Two steel sheets, each 0.5 mm thick, are joined for good at each side of an optical module's latch, and 100,000 fasteners are needed a year. Both sheets have a 0.85 mm hole; the inner one is countersunk at 90 degrees to 1.5 mm on its far face, which slides 0.3 mm from a casting, so nothing may stand out there. When the latch is pulled, the outer sheet loads the joint sideways with 14 N, and a second fastener 4 mm away keeps it from turning.

A rivet suits a joint that is never opened, and its tail can be made flush. It is headed from soft stainless steel 304 wire and upset after fitting. The tail fills the countersink, 1.5 mm across, and ends level with the inner sheet, so the 0.3 mm gap to the casting stays free.

The shank fills the 0.85 mm holes over a grip of 1.0 mm. Its area is 0.57 mm², so 14 N shears it with 25 MPa.

The head is 1.7 mm across, which laps the outer sheet by 0.42 mm all round. It is 0.45 mm high with a rounded edge, as fingers pass close to it.

CAD program (FreeCAD, mm):

```python
"""Rivet. As set: the head bears on z = 0, and the tail fills the inner sheet's countersink."""

import FreeCAD as App
import Part
from FreeCAD import Vector

EDGE_R = 0.3
SHEET = 0.5
RIVET_D = 0.85
RIVET_HEAD = 1.7
RIVET_H = 0.45
RIVET_SINK = 1.5

grip, sink = 2 * SHEET, (RIVET_SINK - RIVET_D) / 2

head = Part.makeCylinder(RIVET_HEAD / 2, RIVET_H)
rim = [e for e in head.Edges if e.BoundBox.ZMin > RIVET_H / 2]
head = head.makeFillet(EDGE_R, rim)

shank = Part.makeCylinder(RIVET_D / 2, grip - sink, Vector(0, 0, sink - grip))
tail = Part.makeCone(RIVET_SINK / 2, RIVET_D / 2, sink, Vector(0, 0, -grip))

rivet = head.multiFuse([shank, tail]).removeSplitter()

result = rivet
Part.show(result)
```
